This is the beam of a side arm on a spraying drone: the front right and rear left arms, 600 a year. Measure outward from the hinge knuckle's shoulder.

- Root: a spigot 36.7 mm across and 56 mm long, to be bonded, with M4 threads at 31 mm, top and bottom.
- Rotor axis: 671 mm. It lifts with up to 200 N and leans 3° about the arm.
- Motor mount: clamps a 40 mm round. Its locating peg, 8 mm, enters from below at 546.
- Motor leads rise at 631 and need 6 mm around that line on the inboard side.
- Speed controller's lead boot: 23 mm, from above at 557.
- Spray rod: 24 mm, from below at 476.
- Antenna foot: needs an 8 mm hole below at 376. On the rear arm this hole drains water.

Peg, boot, rod and antenna follow the rotor's lean; looking outward, the lower ones sit 3° to the left of straight down. An 8 mm hose and up to five thin leads run inside. We can't make carbon tube.

The mount fixes 40 mm outside, and with carbon ruled out the stock is 6061-T6 tube with a 1.5 mm wall. Its 37 mm bore slips over the spigot with room for adhesive, and holds hose and leads easily.

The worst plain section is at the spigot's end: 200 N x 615 mm = 123 N m on 1,683 mm³, or 73 MPa. The alloy yields above 240 MPa.

The tube is sawn to 621 mm, so it ends 10 mm before the line of the motor leads.

All holes go through one wall only and are drilled in a jig. Two of 4.5 mm take the root screws. The 24 mm boot hole is on top. Below are 8.2 mm for the mount's peg, 24.2 mm for the rod and 8 mm for the antenna. These four are turned 3° from the root screws, so the peg sets the rotor's lean. The rod hole is large, but the moment there has dropped to 39 N m. The tube is anodised.

CAD program (FreeCAD, mm):

```python
"""Long arm tube B. Front right and rear left."""

import FreeCAD as App
import Part
from FreeCAD import Vector
from math import cos, radians, sin

CLEAR = {3: 3.4, 4: 4.5, 5: 5.5, 6: 6.6}


def polar(radius, angle, z=0):
    return Vector(radius * cos(radians(angle)), radius * sin(radians(angle)), z)


SIDE_REACH = 715
MOTOR_CANT = 3
TUBE_D, TUBE_WALL = 40, 1.5
TUBE_SHORT = 50  # the tube ends so far from the rotor's axis
WHIP_X = -295
WHIP_HOLE = 8
FORK_BACK = 30
KNUCKLE_HALF = 14
SPIGOT_SCREW_X = 45
MOUNT_KEY_D = 8
ESC_X = -114
ESC_WAY = 24
ROD_X = -195
ROD_D = 24
GUARD_SCREW_X = (-125, 0)


def bore(angle, z, d, depth):
    """A hole's cutter, from the tube's outside at the angle towards its axis."""
    return Part.makeCylinder(d / 2, depth, polar(TUBE_D / 2, angle, z), polar(-1, angle))


def tube(d, wall, length):
    outside = Part.makeCylinder(d / 2, length)
    return outside.cut(Part.makeCylinder(d / 2 - wall, length))


def arm_tube_holes(length):
    """z runs from the knuckle outward and y up: two screws, the controller's leads, the keys of mount and rod, and the whip's seat, a drain at the rear."""
    rotor = length + TUBE_SHORT
    holes = [bore(a, SPIGOT_SCREW_X - KNUCKLE_HALF, CLEAR[4], 4) for a in (90, 270)]
    down = 270 + MOTOR_CANT
    holes.append(bore(down - 180, rotor + ESC_X, ESC_WAY, 8))
    keys = [(GUARD_SCREW_X[0], MOUNT_KEY_D + 0.2), (ROD_X, ROD_D + 0.2), (WHIP_X, WHIP_HOLE)]
    return holes + [bore(down, rotor + x, d, 8) for x, d in keys]


arm_tube_length = SIDE_REACH - FORK_BACK - KNUCKLE_HALF - TUBE_SHORT

result = tube(TUBE_D, TUBE_WALL, arm_tube_length).cut(arm_tube_holes(arm_tube_length))
Part.show(result)
```
